This gear takes the drive from the motor pinion in a steering servo. It rests on a post 3 mm across at its top, the datum, and 3.1 at its foot; a 1.2 mm pin is pressed into the post from above once the gear is in place.

The motor pinion (9 teeth, module 0.25, 2.9 mm across) stands 6.5 mm away, with teeth from -1.8 to -0.3. On the same side, 6.75 away, is the 42-tooth wheel to be driven, also module 0.25, from 1.3 to 2.4. Under that wheel hangs a fixed boss 3 mm across, from -0.1 up, so the gear must be slid in beneath it. The deck is at -1.65, and another gear rides on top at 2.9. All teeth have 20° and a shift of +0.35 on pinions, -0.35 on wheels. Peak torque is 7 N mm, top speed 2,900 rpm, with grease. Make it for 200,000 a year.

Loads are low here. The pinion passes on 7 / 1.5 = 4.7 N over 1.1 mm of face, and I estimate 33 MPa at the root against a yield of 65 for acetal. Moulded acetal also runs well on a steel pin at 2,900 rpm.

The wheel must mesh below the post's top, so the hub is a bell that hangs over the post. Its bore of 4.2 mm leaves about 0.5 on every side. The wheel, 43 teeth and 11.2 across, reaches under the fixed boss. The gear is therefore lowered off centre and slid 0.45 mm into place before the pin goes in.

The wheel is 0.8 mm thick and the bell's wall also 0.8. A 12-tooth pinion rises to 2.9, where its end carries the next gear. Teeth and bore come from one mould half, so they run true. The bore's lead-in faces up, where the pin enters.

The part in CadQuery (millimetres):

```python
"""First gear. Its bell-shaped hub rests on the deck's post, with room to slide the wheel under the fixed boss; the pin enters from above. z = 0 is the wheel's underside, 1.4 below the post's top"""

import math
import cadquery as cq

DRAFT = 0.5
EDGE_R = 0.2
PIN_FIT = 0.04
PASSING = 0.5
FIXED_GAP = 0.25  # under a wheel, which can only lift away
LEAD_IN = 0.3
THIN_WALL = 0.95
MESH_1, MESH_2 = (0.25, 9, 43, 0.9, 0.05), (0.25, 12, 42, 0.9, 0.05)
PRESSURE_ANGLE = 20
PINION_SHIFT, ROOT_CLEARANCE, PINION_FILLET, WHEEL_FILLET = 0.35, 0.25, 0.45, 0.65  # in modules
UNDERCUT = 0.04  # in modules; at the foot of a pinion, it clears the tips of the wheel
TOOTH_BEVEL = 0.2  # on the ends that slide into mesh
PIN_D = 1.2
GEAR_BORE_D = PIN_D + PIN_FIT
DECK_UNDER = 17.4
WHEEL_1_H = 0.8
BELL_BORE_D, BELL_WALL, PIN_POST_TOP = 4.2, 0.8, 20
DISH_WEB = 0.6
HOOD_TOP = 21.8
DECK_TOP = DECK_UNDER + THIN_WALL
GEAR_1_Z = DECK_TOP + FIXED_GAP
GEAR_3_Z = HOOD_TOP + DISH_WEB + PASSING


def polar(radius, degrees):
    return radius * math.cos(math.radians(degrees)), radius * math.sin(math.radians(degrees))


def bevel_teeth(teeth, z, way):
    """Chamfers the ends of the teeth that run up (way = 1) or down (-1) from z."""
    tip = max(math.hypot(point.X, point.Y) for point in teeth.vertices().vals())
    corner = (
        cq.Workplane("XZ")
        .polyline([(tip - TOOTH_BEVEL, z), (tip + TOOTH_BEVEL, z), (tip + TOOTH_BEVEL, z + 2 * way * TOOTH_BEVEL)])
        .close()
        .revolve(360, (0, 0), (0, 1))
    )
    return teeth.cut(corner)


def involute_gear(module, teeth, shift, addendum, mate_addendum, root_fillet, backlash=0, undercut=0, first_tooth=0):
    """Involute spur teeth with full round roots; the first tooth points at that angle."""
    pressure = math.radians(PRESSURE_ANGLE)
    pitch = module * teeth / 2
    base = pitch * math.cos(pressure)
    tip, root = pitch + module * addendum, pitch - module * (mate_addendum + ROOT_CLEARANCE)
    foot = root + module * root_fillet
    start = max(base, foot)
    thickness = math.pi / 2 + 2 * shift * math.tan(pressure) - backlash / module

    def half_angle(radius):
        roll = math.acos(base / radius)
        return math.degrees(thickness / teeth + math.tan(pressure) - pressure - math.tan(roll) + roll)

    radii = [start + share * (tip - start) for share in (0, 0.1, 0.33, 0.65, 1)]
    step, root_half = 360 / teeth, half_angle(start) - math.degrees(undercut * module / foot)
    outline = cq.Workplane("XY").moveTo(*polar(start, first_tooth - half_angle(start)))
    for k in range(teeth):
        middle = first_tooth + k * step
        rising = [polar(radius, middle - half_angle(radius)) for radius in radii]
        falling = [polar(radius, middle + half_angle(radius)) for radius in reversed(radii)]
        gap = [polar(foot, middle + root_half), polar(root, middle + step / 2), polar(foot, middle + step - root_half)]
        outline = (
            outline.threePointArc(rising[1], rising[2])
            .threePointArc(rising[3], rising[4])
            .threePointArc(polar(tip, middle), falling[0])
            .threePointArc(falling[1], falling[2])
            .threePointArc(falling[3], falling[4])
        )
        if start > foot:
            outline = outline.lineTo(*gap[0])
        outline = outline.threePointArc(gap[1], gap[2])
        if start > foot:
            outline = outline.lineTo(*polar(start, middle + step - half_angle(start)))
    return outline.close()


def pinion(mesh):
    """A tooth points along +x. It keeps its full thickness, so that its tips stay blunt."""
    module, teeth, _, wheel_addendum, _ = mesh
    return involute_gear(module, teeth, PINION_SHIFT, 1 + PINION_SHIFT, wheel_addendum, PINION_FILLET, undercut=UNDERCUT)


def wheel(mesh):
    """A gap points along +x. The backlash comes off its teeth."""
    module, _, teeth, addendum, backlash = mesh
    return involute_gear(module, teeth, -PINION_SHIFT, addendum, 1 + PINION_SHIFT, WHEEL_FILLET, backlash, first_tooth=180 / teeth)


height, bell_depth = GEAR_3_Z - GEAR_1_Z, PIN_POST_TOP - GEAR_1_Z

bell = (
    cq.Workplane("XY")
    .circle(BELL_BORE_D / 2 + BELL_WALL)
    .extrude(bell_depth + BELL_WALL, taper=2 * DRAFT)
    .faces(">Z")
    .edges()
    .fillet(2 * EDGE_R)
)
bell_bore = (
    cq.Workplane("XY")
    .circle(BELL_BORE_D / 2)
    .extrude(bell_depth, taper=2 * DRAFT)
    .faces(">Z")
    .edges()
    .fillet(EDGE_R)
)

gear = bevel_teeth(pinion(MESH_2).extrude(height), height, -1)
gear = gear.union(wheel(MESH_1).extrude(WHEEL_1_H)).union(bell).cut(bell_bore)
gear = gear.faces(">Z").workplane(origin=(0, 0, height)).cskHole(GEAR_BORE_D, GEAR_BORE_D + 2 * LEAD_IN, 90)

result = gear
```
